Needed: a seat for the rubber buffer that cushions a swinging wheel arm against the beam above it.

1. The arm is an upright steel plate. Its inner face is the datum, and the seat reaches inward from it.
2. The beam above is 40 mm wide, and its middle is 24 mm inward from the datum.
3. The buffer is 40 mm in diameter and stands centred under the beam. It has an M8 stud, 12 mm long, at its lower end.
4. The buffer presses down with up to 3.5 kN.
5. The space below the seat is open, but nothing may reach inward past the beam's inner face at 44 mm.
6. The buffer must be replaceable. Mud and water.
7. 500 a year.

The pad is a small cantilever. With 3.5 kN acting 24 mm from the arm, its root sees 84 N m. A plate 50 mm wide and 8 mm thick has a section modulus of 533 mm³, so the stress is 158 MPa, inside the 235 of plain S235. At 6 mm it would be 280 MPa and bend.

The thickness also gives the thread. The M8 hole is tapped straight through the plate, so the buffer screws in from above without a nut, and the tip of its stud stands out below.

I laser-cut the blank 44 mm deep, flush with the beam's inner face. The 50 mm width supports the whole 40 mm buffer. The two free corners are rounded to 14 mm, and the straight edge opposite is welded to the arm. The thread is cut after welding.

CAD program (build123d, mm):

```python
"""Buffer pad. Welded to a bogie or arm along x = 0, it reaches under the track beam."""

from build123d import *

BEAM_X = 384
BEAM_W = 40
ARM_X = 408
PAD_L = 50
PAD_T = 8
BEAM_IN = BEAM_X - BEAM_W / 2
PAD_W = ARM_X - BEAM_IN

with BuildPart() as part:
    with BuildSketch() as outline:
        Rectangle(PAD_W, PAD_L, align=(Align.MAX, Align.CENTER))
        fillet(outline.vertices().group_by(Axis.X)[0], 14)
        with Locations((BEAM_X - ARM_X, 0)):
            Circle(8 / 2, mode=Mode.SUBTRACT)  # M8
    extrude(amount=PAD_T)

result = part.part
```
